- Job: at each end of an accordion's bass case, carry the end cover and its feet, and keep two lever axles from sliding out.
- Datum: the inner face of the case's end cheek and the middle of its 168 mm inside width.
- The pallet board and the inner face of the cover are parallel, 40 mm apart.
- Two feet are fixed through the cover with 2.9 mm tapping screws, 13 mm from the cheek and 75 mm either side of the middle. The screws reach 16 mm past the cover.
- The 3 mm axles run square to the cheek, 8 mm from the board, 18 and 72 mm to one side of the middle. Centred, they end 24.25 mm from the cheek. They may float 1 mm in all.
- Load: the palm pushes the cover with up to 170 N, at most half of it on each end.
- Indoor and outdoor use, sometimes damp.
- 4,000 a year.

Three jobs meet in the same corner: a seat for the cover, wood for two screws, and a wall for the axle ends. Separate posts and axle stops would mean more pieces to fit, so I use one plain spruce bar, sawn to length and glued to cheek and board.

It is 40 mm high to fill the space from board to cover, and 167.8 mm long, which leaves 0.2 mm to slip it between the walls. The width of 24 mm comes from the axles: it leaves them 0.5 mm of float between the two bars. Strength doesn't settle it, since 85 N over 24 x 168 mm is only 0.02 MPa.

The screw holes fall 1 mm off the middle of the width, so there is wood all round them. They are 2 mm pilots, 18 mm deep, and the screws stop 2 mm short of the bottom.

The part in CadQuery (millimetres):

```python
"""Ledge: the cover's side lies on z = 0 and the board's side is up.
The origin is the middle of the bar, so the cheek's inner face is at x = LEDGE_W / 2."""

import cadquery as cq

LENGTH = 310
DEPTH = 180
PLY, CHEEK, PLAY = 6, 18, 0.2  # walls and boards, cheeks, play of wooden joints
FOOT_X = 124
FOOT_Y = 75
BASS_H = 69
BASS_BOARD = 25
COVER_T = 4
LEDGE_W = 24
INNER_L = LENGTH - 2 * CHEEK
INNER_D = DEPTH - 2 * PLY
BAY = INNER_L - 2 * LEDGE_W  # room that shuts the axles in at their ends
LEDGE_H = BASS_H - BASS_BOARD - COVER_T
PILOT = 2

LEDGE_PILOTS = [(FOOT_X - (BAY + LEDGE_W) / 2, s * FOOT_Y) for s in (-1, 1)]

pilots = cq.Workplane("XY").pushPoints(LEDGE_PILOTS).circle(PILOT / 2).extrude(18)

result = (
    cq.Workplane("XY")
    .box(LEDGE_W, INNER_D - PLAY, LEDGE_H, centered=(True, True, False))
    .cut(pilots)
)
```
